A plastic lid closes the electronics end of a robot joint. This part seals the lid to the cast housing, to IP64: dust-tight and proof against splashes.

- The housing is a barrel 84 mm across with a 3.5 mm wall, cut off at 10 degrees, so its rim is slightly oval.
- The lid's rim is 2 mm wide and runs 0.2 mm inside the barrel's outer surface.
- Pillars in the lid set the gap between the two rims at 2 mm, give or take the scatter of a painted casting and a printed lid.
- Three M2.5 screws pull the lid down, so the closing force must be small.
- The lid comes off for service and goes back on the same seal.
- 120 a year.

Casting and printed lid are both uneven by some tenths, and three small screws cannot flatten a hard seal. Closed-cell foam follows such rims at little force and does not soak up water. I take it 3 mm thick: in the 2 mm gap it is squeezed by a third, and still touches if the gap opens by half a millimetre.

It is a flat ring, cut by laser from sheet, which needs no tool at 120 a year.

Cutting the barrel at 10 degrees stretches it by 1 / cos 10°, or 1.5 percent, in one direction. The ring is therefore 85.1 × 83.8 mm outside and 79.6 × 78.4 mm inside: two half circles with a straight of 1.3 mm between them, close enough to the oval. Its band is 2.7 mm wide. It stays on the housing's 3.5 mm rim and covers the whole 2 mm of the lid's.

CAD program (build123d, mm):

```python
"""Large gasket."""

import math
from dataclasses import dataclass
from build123d import *

CAP_HEAD = {2.5: 4.5, 3: 5.5, 4: 7, 5: 8.5, 6: 10}
SHOULDER_OFFSET = 119.8
SEAM_GAP = 0.8
COLLAR = 1.2
SEAM = SEAM_GAP + COLLAR
LID_SLANT = 10
GASKET_T = 3
STANDOFF = 5
LONG_STANDOFF = 8
RING_L = 5.5
TUBE_BEARING = (8, 12, 3.5)
REAR_BEARING = (15, 24, 5)
REAR_T = 3.5
LIP = 0.8
PRELOAD_H = 0.8
HUB_T = 5.5
FLANGE_POCKET = 4
STAR_T = 1.5
STAR_Z = 1.1
FRICTION_T = 0.8
BRAKE_DISC = (23.7, 14.3, 0.4, 0.15)


@dataclass
class JointSize:
    """One size of joint module. z runs from the housing's output face to the lid, x along its branch."""
    name: str
    r: float  # barrel
    centre: float  # output face to the branch's axis
    branch: float  # barrel's axis to the branch's mouth
    blend: float
    lid: tuple  # lugs, from the branch's axis; standoff over the drive board; middle of the slanted rim, and top; the lid's lap
    screws: tuple  # round the mouth: thread, length, count, distance from the face, band's width
    cross: tuple  # crossed roller bearing: bore, outside, width
    spline: tuple  # circular spline: outside, width, bolt circle, screws, their length
    cup: tuple  # flexspline: pitch diameter, length, boss, its thickness, its bore, bolt circle, screws, thread, their length
    hub: tuple  # output flange's screws: circle, count, thread
    motor: tuple  # outside, stack, end winding, bare rim, stator's bore, air gap, rotor's bore
    front: tuple  # front bearing: bore, outside, width
    discs: int  # the brake's disc springs, nested

    def __post_init__(self):
        self.lug, self.post, self.rim, self.top, self.skirt = self.lid
        self.board = self.lug + STANDOFF
        self.ahead = self.rim + self.r * math.tan(math.radians(LID_SLANT)) + 0.5
        self.mouth_r = self.r - 1
        self.spigot_r = self.mouth_r - 4
        self.band = self.screws[4]
        self.spigot_l = self.band - 0.4
        self.bore_r = max(self.cross[1], self.spline[0] + 3) / 2
        self.thread = 2 * self.bore_r + 2  # fine thread of the clamp ring, pitch 1
        self.neck_r = self.cross[0] / 2 + 2
        self.can_r = self.bore_r - 1.5
        self.lug_r, self.flat = self.r - 7.5, self.r - 8.5
        self.rear_r = self.motor[0] / 2 + 2.5
        self.plug_d = max(self.front[0] - 1, TUBE_BEARING[1] + 3)  # the wave generator's bore
        self.heads_r = (self.cup[5] + CAP_HEAD[self.cup[7]] + 1.5) / 2  # room for the cup screws' heads
        self.z_cross = RING_L + self.cross[2]
        self.z_hub = RING_L + 1.5
        self.z_cup = max(self.z_cross + 1, self.z_hub + HUB_T)
        self.z_gear = self.z_cup + self.cup[1]
        self.z_skirt, self.z_lock, self.z_seat, self.z_sleeve = self.z_gear - 4, self.z_gear + 4.5, self.z_gear + 9, self.z_gear + 13
        self.z_tube, self.z_shaft = self.z_hub - FLANGE_POCKET + 0.3, self.z_gear - self.spline[1] + 0.3
        self.z_web = self.z_gear + LIP + self.front[2]
        self.z_stack = self.z_web + 0.7 + self.motor[2]
        self.z_can = self.z_stack + self.motor[1] + self.motor[2] + 0.8
        self.z_rear = self.z_can + REAR_T
        self.z_bearing = self.z_rear - LIP - PRELOAD_H - REAR_BEARING[2]
        self.clip_z = STAR_Z + STAR_T + FRICTION_T + self.discs * BRAKE_DISC[2] + BRAKE_DISC[3]


LARGE = JointSize("Large", 42, 62, SHOULDER_OFFSET - 62 - SEAM, 9, (31, LONG_STANDOFF, 40, 64, 6.7), (3, 8, 12, 4.2, 8.3), (60, 76, 8), (70, 7.5, 62, 12, 12),
                  (50.8, 28.8, 32, 3, 16, 24, 8, 5, 16), (49, 8, 4), (60, 10, 4.5, 1.8, 43, 0.6, 33), (20, 32, 7), 3)
j = LARGE

with BuildPart() as gasket:
    with BuildSketch():
        for r, mode in ((j.r - 0.1, Mode.ADD), (j.r - 2.8, Mode.SUBTRACT)):
            SlotOverall(2 * r / math.cos(math.radians(LID_SLANT)), 2 * r, mode=mode)
    extrude(amount=GASKET_T)

result = gasket.part
```
